A depth camera and a floor sensor sit on each side of a cleaning robot, and this housing shields them from knocks and splashes. The same piece must serve left and right, where the two units change places; 2,000 a year. The robot's wall is the datum plane, and the units look along it, in the direction −y, which points ahead and 43° down. Their fronts lie at y −44 mm, centred 13 mm off the wall. The camera is 60 × 16 mm and centred 11 mm to one side, the sensor 20 × 16 mm and 31 mm to the other; both are 22 mm deep. The housing is held by two 8 mm ball studs at (±30, 8), whose seats lie 3 mm off the wall; each lets go at 40 N. It comes off from outside, without tools.

Together the two units fill 82 mm, evenly about the middle. One window of 84 × 18 mm therefore suits both sides of the robot, and one mould makes both housings, in ABS with 2.5 mm walls.

The body is a wedge, 122 × 104 mm at its foot and about 34 mm high at the window. From there it falls away at 17° to the rear, so a door frame slides over it when the robot backs. In forward travel a frame meets the window end first, which stands at 70° to the wall: it strikes there and doesn't slide over. The sides lean 20°, which helps the mould. A slide forms the window, since it faces across the mould's opening.

The foot's corners have a 20 mm radius, so the front is flat across all 82 mm, and the units lie just inside it, by 0.4 mm at their upper edge. A 30 mm radius would draw the skin back at the window's ends, and the units' upper outer corners would stand about 1 mm out of it, open to knocks.

The foot runs out in a 3.5 mm toe, 1 mm thick and blended at 4 mm radius, so only a 1 mm step is left to catch on. Behind the window's sill a short upright land keeps the plastic from ending in a feather edge. Two bosses inside take the studs' threads and end 3 mm off the wall.

CAD program (CadQuery, mm):

```python
"""Side pod."""

import math
import cadquery as cq

STUD_SEAT = 3
STUD_THREAD = 3.5
STUD_BOSS = 7.5
POD_SIZE = (122, 104)
POD_H = 36
POD_TOE, POD_BLEND = (3.5, 1), 4  # the foot runs out into the body: reach and height of its edge; radius
POD_BOSSES = ((-30, 8), (30, 8))
POD_WINDOW, POD_R = (84, 18), 20  # the foot's corner radius leaves the front flat across both units
POD_SILL = (2, 4.2, 3.7)  # from, to, inset


def tan(angle):
    return math.tan(math.radians(angle))


def sin(angle):
    return math.sin(math.radians(angle))


def cos(angle):
    return math.cos(math.radians(angle))


def rounded(width, length, radius):
    return cq.Sketch().rect(width, length).vertices().fillet(radius)


def post(at, way, d, height, draft=1.0):
    """A drafted boss or core pin, d across at its root."""
    return cq.Solid.makeCone(d / 2, d / 2 - height * tan(draft), height, cq.Vector(*at), cq.Vector(*way))


def pilot(at, way, screw, depth):
    """The cored hole of a tapping screw, going in along that way."""
    return post(at, way, 0.8 * screw, depth, 0.6)


def pod_skin(inset=0.0):
    """A wedge that rises toward its window, which looks along -y."""
    (width, length), slope = POD_SIZE, 17
    top = cq.Plane(
        origin=(0, -length / 2 + 10, POD_H - inset / cos(slope)),
        xDir=(1, 0, 0),
        normal=(0, sin(slope), cos(slope)),
    )
    above = cq.Workplane(top).rect(400, 400).extrude(100)
    return (
        cq.Workplane("XY")
        .placeSketch(rounded(width - 2.2 * inset, length - 2.2 * inset, POD_R - 1.1 * inset))
        .extrude(POD_H + 6, taper=20)
        .cut(above)
        .faces(">Z")
        .edges()
        .fillet(5.5 - inset)
    )


POD_CAMERA = (0, -POD_SIZE[1] / 2 + 8, 13)


def pod_window(reach=12):
    x, y, z = POD_CAMERA
    return (
        cq.Workplane(cq.Plane(origin=(x, y - reach, z), xDir=(1, 0, 0), normal=(0, 1, 0)))
        .placeSketch(rounded(*POD_WINDOW, 4.5))
        .extrude(reach + 11, taper=1)
    )


def blended_pod():
    reach, edge = POD_TOE
    pod = (
        cq.Workplane("XY")
        .placeSketch(rounded(POD_SIZE[0] + 2 * reach, POD_SIZE[1] + 2 * reach, POD_R + reach))
        .extrude(edge, taper=3)  # nearly upright, so that the gate on it trims flush
        .union(pod_skin())
    )
    foot = pod.faces("|Z").faces(">Z").val()
    return pod.newObject(foot.innerWires()[0].Edges()).fillet(POD_BLEND)


def make_side_pod():
    """It snaps on from outside, by two ball studs."""
    # an upright land, so that the window's sill has no feather edge
    land = (
        cq.Workplane("XY", origin=(0, 0, POD_SILL[0]))
        .placeSketch(rounded(POD_SIZE[0] - 2 * POD_SILL[2], POD_SIZE[1] - 2 * POD_SILL[2], POD_R - POD_SILL[2]))
        .extrude(POD_SILL[1] - POD_SILL[0], taper=1)
    )
    pod = blended_pod().cut(pod_skin(2.5)).cut(land)
    for at in POD_BOSSES:
        pod = pod.union(cq.Workplane(obj=post((*at, 19.2), (0, 0, -1), STUD_BOSS, 19.2 - STUD_SEAT)))
        pod = pod.cut(cq.Workplane(obj=pilot((*at, STUD_SEAT), (0, 0, 1), STUD_THREAD, 17.5 - STUD_SEAT)))
    return pod.cut(pod_window())


result = make_side_pod()
```
